- Rubbing piece that keeps a slide from rocking: a leaf spring presses it down on a guide shaft.
- Shaft: hardened stainless, ⌀2.97, ground. The piece slides along it for about 22 mm at up to 1 mm/s, both ways.
- Spring: strip 0.2 mm thick and 4 mm wide, with a ⌀1.6 hole over the shaft's axis. Its underside lies 1.015 mm above the top of the shaft.
- Spring force: 2.7 N.
- Room: 2.6 mm to one side of the shaft's axis and 3.4 mm to the other; 1.5 mm above the spring.
- It must not come off the spring or rattle; the motion must be smooth, as a stylus is being drawn.
- 1,500 a year, one per instrument.

Smooth creeping motion at 2.7 N calls for a material with low, steady friction on steel. Acetal gives that, and it can also be formed hot, so the piece can hold itself on the spring without a screw or glue.

It is turned from rod as a ⌀4 disc 1.015 mm thick, which just fills the gap between shaft and spring. Its running face is flat, so it needs no alignment to the shaft. The disc is as wide as the strip and stays inside the 2.6 mm on the tight side.

A ⌀1.55 stud passes through the ⌀1.6 hole. Once fitted, its end is staked into a head of ⌀2.4 and 0.4 mm thick, which is well within the room above. The head overlaps the hole by 0.4 mm all round.

CAD program (CadQuery, mm):

```python
"""Pad."""

import cadquery as cq

SHAFT_D = 3
SHAFT_PLAY = 0.03
LEAF_T = 0.3
ARM_Z = (LEAF_T - (SHAFT_D - SHAFT_PLAY) / 2, SHAFT_D / 2 + 1)
PAD_D = 4
PAD_STUD_D = 1.55
PAD_HEAD_D = 2.4
PAD_HEAD_T = 0.4
PAD_SPRING_T = 0.2
PAD_H = ARM_Z[1] - (SHAFT_D - SHAFT_PLAY) / 2

pad = (
    cq.Workplane("XY")
    .circle(PAD_D / 2)
    .extrude(PAD_H)
    .faces(">Z")
    .workplane()
    .circle(PAD_STUD_D / 2)
    .extrude(PAD_SPRING_T)
    .faces(">Z")
    .workplane()
    .circle(PAD_HEAD_D / 2)
    .extrude(PAD_HEAD_T)  # staked over the spring
    .faces(">Z")
    .edges()
    .fillet(PAD_HEAD_T / 2)
)

result = pad
```
